One pin is to serve three pivots on each leg of a pipe crawler. The legs swing slowly through 76°.

Measure from the pivot's middle plane, both ways alike:

- Outer supports, in two kinds: 4 mm plates with 16.2 mm holes, or 12.5 mm ears with 16 mm bores. Both kinds end 58.5 mm out.
- Between them turns the leg's end, on two bushes of 16 mm bore, 12 mm long. At the ears, a bush reaches from 33.5 to 45.5 mm and the ear starts at 46 mm. At the plates there is the same gap of 0.5 mm.

The supports must be held together without pinching the bushes, and the pin must come out for service with hand tools. The worst load is at the ears: 35 kN across the pin, and 52 kN if a track bears on one end only. Pipes are wet and rusty. 36 a year.

Bending governs. Taken from the ear's middle to the bush's middle, 17.5 kN × 12.75 mm gives 223 N m. A 15.95 mm pin then sees 560 MPa. That calls for hardened stainless: 420, quenched and tempered to a yield of 600 MPa.

At 52 kN the same sum gives about 830 MPa, over yield. The load will gather at the inner edges and shorten the lever, but this case has to be proved by a load test.

The pin is turned from bar. A head 24 mm across, with flats 21 mm apart for a spanner, bears on one support. The shank ends 116.8 mm away, 0.2 mm inside the far support. A washer and an M12 lock nut draw the supports in by that much, then stop on the shoulder. At least 0.8 mm of the 1 mm of end play remains, so the bushes stay free. A relief groove 4 mm wide lets the thread run out before the shoulder.

The model, in build123d:

```python
"""Pivot pin. The head bears on z = 0, a support's outer face; the pivot's middle plane is z = -58.5. The washer and nut draw the supports in, up to the shoulder."""

from build123d import *

PIN_D = 15.95
PIN_HEAD_D, PIN_HEAD_H, PIN_HEAD_FLATS = 24, 7, 21
PIN_THREAD, PIN_THREAD_L, PIN_DRAW, PIN_RELIEF_D, PIN_RELIEF_W = 12, 20, 0.2, 9.4, 4  # DIN 76 relief
BUSH_FLANGE = 1
END_PLAY = 0.5  # at each flange
TIP_BOSS_L = 106
CARRIER_T = 4
CARRIER_IN = TIP_BOSS_L + 2 * (BUSH_FLANGE + END_PLAY)
CARRIER_OUT = CARRIER_IN + 2 * CARRIER_T
UP = (Align.CENTER, Align.CENTER, Align.MIN)


def turned(*steps):
    """Revolves a half section, given as corners (diameter, z) or (diameter, z, chamfer), about z."""
    with BuildSketch(Plane.XZ, mode=Mode.PRIVATE) as section:
        with BuildLine():
            Polyline(*[(s[0] / 2, s[1]) for s in steps], close=True)
        make_face()
        for d, z, size in [s for s in steps if len(s) == 3]:
            chamfer(section.vertices().sort_by_distance((d / 2, z, 0))[0], size)
    revolve(section.sketch.faces(), axis=Axis.Z)


shoulder = PIN_DRAW - CARRIER_OUT
with BuildPart() as pin:
    turned((0, PIN_HEAD_H), (PIN_HEAD_D, PIN_HEAD_H, 1), (PIN_HEAD_D, 0), (PIN_D, 0), (PIN_D, shoulder, 0.8), (PIN_RELIEF_D, shoulder),
           (PIN_RELIEF_D, shoulder - PIN_RELIEF_W), (PIN_THREAD, shoulder - PIN_RELIEF_W), (PIN_THREAD, shoulder - PIN_THREAD_L, 1.2), (0, shoulder - PIN_THREAD_L))
    with Locations((PIN_HEAD_FLATS, 0, 0), (-PIN_HEAD_FLATS, 0, 0)):
        Box(PIN_HEAD_FLATS, PIN_HEAD_D, PIN_HEAD_H, align=UP, mode=Mode.SUBTRACT)  # spanner flats

result = pin.part
```
